- The hub holds a heater pedestal's stem on a lift's carrier and passes the stem's heat to cooling water.
- Heights are from the lift's joint plane, on the hub's axis.
- Stem: 48 mm diameter, entering 60 mm from a seat at 96.5. Six M4 screws on a 56 mm circle. Its wires need a 36 mm passage downwards.
- Carrier: 56 mm register with its floor at 4.5. Four M4 screws come up on a 23.5 mm radius and reach 7 mm in.
- Water collar: 56 mm bore from 9.5 to 25.5, with O-rings at 12 and 22 (1.5 mm cord in grooves 1.15 mm deep) and water at 4 bar between them. The hub enters it from above.
- Load: 480 N upward pull, or a 5.4 kg pedestal.
- Needed: 400 a year.

Stem, water seal and carrier register share one axis, so this is a turned part. Spigot and passage come first; the body and the stem's socket follow with the work held on the spigot. 6061-T6 carries heat well from stem to water.

The body is 64 mm across. Round the 48 mm socket that leaves an 8 mm wall, and the six M4 threads in its middle keep 2 mm of metal on each side. The 480 N pull is 80 N for each of these screws and 120 N for each of the four below.

The spigot is 0.04 mm under 56 mm. Its foot has a 30° nose starting at 54.4 mm, which opens the O-rings as the hub goes in.

The shoulder stays 0.2 mm above the collar, so the hub seats on the carrier alone and the collar cannot tip it.

CAD program (build123d, mm):

```python
"""Hub."""

from math import cos, radians, sin
from build123d import *

PITCH = {2: 0.4, 2.5: 0.45, 3: 0.5, 4: 0.7, 5: 0.8}
TAP_DRILL = {2.5: 2.05, 3: 2.5, 4: 3.3, 5: 4.2}
LEAD_IN = 0.3
FIT = 0.02  # play of a located seat on each side, taken off the shaft's radius
CARRIER_TOP = 15.5
HUB_FOOT = 4.5
PASSAGE_D = 36
HUB_BOLT_R = 23.5
HUB_THREAD = 9
COLLAR_T = 10
COLLAR_TOP = CARRIER_TOP + COLLAR_T
HUB_D, HUB_TOP, HUB_SPIGOT_D, HUB_GAP = 64, 96.5, 56, 0.2
STEM_D, STEM_DEPTH, STEM_BOLT_R, STEM_BOLTS = 48, 60, 28, 6
DOWN = (Align.CENTER, Align.CENTER, Align.MAX)


def polar(radius, angle):
    return radius * cos(radians(angle)), radius * sin(radians(angle))


def facing(normal, points):
    """Places on a face whose outward normal is given."""
    return Locations(*[Plane(point, z_dir=normal) for point in points])


def sink(d, depth):
    Cylinder(d / 2, depth, align=DOWN, mode=Mode.SUBTRACT)


def drilled_depth(size, thread):
    return thread + 2 * PITCH[size]


def tapped(size, thread):
    sink(size, thread)
    sink(TAP_DRILL[size], drilled_depth(size, thread))


def seat(d, depth):
    """A bore with its lead-in."""
    sink(d, depth)
    Cone(d / 2 - LEAD_IN, d / 2 + LEAD_IN, 2 * LEAD_IN, align=DOWN, mode=Mode.SUBTRACT)


def turned(profile, mode=Mode.ADD):
    """Revolves (radius, z) points about Z."""
    with BuildSketch(Plane.XZ) as section:
        Polygon(*profile, align=None)
    revolve(section.sketch, Axis.Z, mode=mode)


HUB_BOLTS = [polar(HUB_BOLT_R, 45 + 90 * i) for i in range(4)]
STEM_HOLES = [polar(STEM_BOLT_R, 360 * i / STEM_BOLTS) for i in range(STEM_BOLTS)]


def hub_profile():
    """The outside from the foot, whose 30 degree nose opens the O-rings, to the top, (radius, z)."""
    spigot, shoulder = HUB_SPIGOT_D / 2 - FIT, COLLAR_TOP + HUB_GAP
    return [(spigot - 0.8, HUB_FOOT), (spigot, HUB_FOOT + 1.4), (spigot, shoulder), (HUB_D / 2, shoulder), (HUB_D / 2, HUB_TOP - LEAD_IN), (HUB_D / 2 - LEAD_IN, HUB_TOP)]


with BuildPart() as hub:
    turned([(PASSAGE_D / 2, HUB_FOOT), *hub_profile(), (PASSAGE_D / 2, HUB_TOP)])
    with Locations((0, 0, HUB_TOP)):
        seat(STEM_D, STEM_DEPTH)
    with Locations(*[(x, y, HUB_TOP) for x, y in STEM_HOLES]):
        tapped(4, HUB_THREAD)
    with facing((0, 0, -1), [(x, y, HUB_FOOT) for x, y in HUB_BOLTS]):
        tapped(4, HUB_THREAD)

result = hub.part
```
